- Closes the top of a pool vacuum's square filter basket over a foam sponge, and lets the filtered water through to the pump above.
- Datum: the basket's rim, z 0, on its centre.
- Basket: 86.6 mm square outside with 5.5 mm corners; opening 82.2 mm square with 3.3 mm corners, narrowing slightly downward.
- Sponge: its top lies at z −5 and must be kept down.
- Above: four fixed ribs at z +4.3 reach in over the edges.
- A square of sieve cloth, 78 mm wide and 0.5 mm thick, must cover every opening, on the sponge's side.
- Load: up to 9 kPa from below if the cloth blocks.
- Taken out and pushed back by hand at each emptying, in chlorinated or salt water.
- Quantity: 50,000 a year.

The cover must hold by a push fit that survives many emptyings, so I mould it in PP, which gives a little. Its plug is 81.8 mm square, 0.2 mm clear of the opening all round, and tapers 0.6° per side to start easily. It reaches 5 mm down, just to the sponge. A flange 1.8 mm thick rests on the basket's rim.

Four beads do the gripping. A plain plug 0.04 mm over the opening would not be sure to hold: that is far less than the ±0.2 mm or so by which an 82 mm PP moulding varies, and the basket's opening varies about as much, so many covers would sit loose and others would jam at the corners. So the plug has a bead 0.5 mm high and 20 mm long in the middle of each side, where the basket's wall can bow a little. Across its beads it measures 81.8 + 2 × 0.5 = 82.8 mm, 0.6 mm over the opening, and the spread of both pieces leaves 0.2 to 1.0 mm of that. Each bead slopes away toward the sponge, so that it starts easily too.

If the cloth blocks, 9 kPa on the plug lifts with about 0.009 × 82.2² = 61 N. The push fit need not hold that, because the ribs above catch the flange after 2.5 mm. Until the cloth is washed, the lifted cover lets some water round the plug that only the sponge has cleaned.

Sixteen slots of 32 x 6 mm open about 2,900 mm². The cloth is moulded flush into the underside across all of them, so nothing passes them unsieved. The top is hollowed to leave a floor and a rim of 1.8 mm, though the cloth takes 0.5 mm of the floor and leaves 1.3 mm of PP. A bar 2 mm thick and 80 mm long stiffens the strip between the two rows of slots, and runs into the rim at both ends.

The bar needs that length for the floor to carry 9 kPa by itself. The strip takes about half the floor's load, 0.009 × 39 = 0.35 N/mm over 78 mm. A bar of 50 mm would end 14 mm from the rim, where the bare strip of 6 x 1.3 mm would see 0.35 × 14 × 64 / 2 = 157 N·mm, or about 93 MPa; PP yields near 30 MPa. With the bar run into the rim, bar and strip together see 0.35 × 78² / 8 = 266 N·mm at the middle, or about 17 MPa.

The model, in CadQuery:

```python
"""Filter cover. A grille that plugs into the basket over the sponge"""

import cadquery as cq

DRAFT = 1
LEAST_DRAFT = 0.6
BASKET_WALL = 2.2
BASKET_Y = -1.5
BASKET_ROWS = ((-152, 37.3, -3.5, 9), (-114, 41.2, BASKET_Y, 5.5), (46, 43.3, BASKET_Y, 5.5))
MESH_THICK = 0.5
SPONGE_Z = 31
SPONGE_THICK = 10


def bar(length, width, start, end, r=0, draft=DRAFT):
    """A rib, pad or pocket that narrows from its start toward its end."""
    profile = cq.Sketch().rect(length, width)
    if r:
        profile = profile.vertices().fillet(r).reset()
    plane = cq.Plane((0, 0, start), (1, 0, 0), (0, 0, 1 if end > start else -1))
    return cq.Workplane(plane).placeSketch(profile).extrude(abs(end - start), taper=draft)


COVER_DEPTH = BASKET_ROWS[-1][0] - SPONGE_Z - SPONGE_THICK
COVER_THICK, COVER_MESH = 1.8, 78
PLUG_PLAY = 0.2  # all round, so that the largest plug enters the smallest basket
BEAD = (20, 0.5, 3)  # length, height, and depth at which it begins to slope away


def make_cover_mesh():
    """The sieve cloth, moulded flush into the cover's underside, so that what passes the sponge is sieved too"""
    return bar(COVER_MESH, COVER_MESH, 0, MESH_THICK, 2, 0)


def plug_bead(face):
    """Grips the basket's wall in the middle of a side; face is the plug's half width."""
    length, height, depth = BEAD
    return (
        cq.Workplane("XZ")
        .polyline([(face - 1, -COVER_DEPTH), (face - 0.1, -COVER_DEPTH), (face + height - 0.05, -depth), (face + height, 0), (face - 1, 0)])
        .close()
        .extrude(length / 2, both=True)
    )


def cover_frame():
    _, half, _, r = BASKET_ROWS[-1]
    plug = 2 * (half - BASKET_WALL - PLUG_PLAY)
    cover = bar(2 * half, 2 * half, 0, COVER_THICK, r)
    cover = cover.union(bar(plug, plug, 0, -COVER_DEPTH, r - BASKET_WALL - PLUG_PLAY, LEAST_DRAFT))
    bead = plug_bead(plug / 2)
    for angle in (0, 90, 180, 270):
        cover = cover.union(bead.rotate((0, 0, 0), (0, 0, 1), angle))
    cover = cover.cut(bar(plug - 3.6, plug - 3.6, COVER_THICK, 1.8 - COVER_DEPTH, r - BASKET_WALL - 1.8))
    slots = (
        cq.Workplane("XY", origin=(0, 0, -COVER_DEPTH - 1))
        .rarray(38, 9.5, 2, 8)
        .slot2D(32, 6)
        .extrude(COVER_DEPTH + 1)
    )
    cover = cover.cut(slots)
    # The stiffening bar runs into the rim at both ends
    return cover.union(bar(2, 80, 1 - COVER_DEPTH, COVER_THICK))


result = cover_frame().cut(make_cover_mesh().translate((0, 0, -COVER_DEPTH)))
```
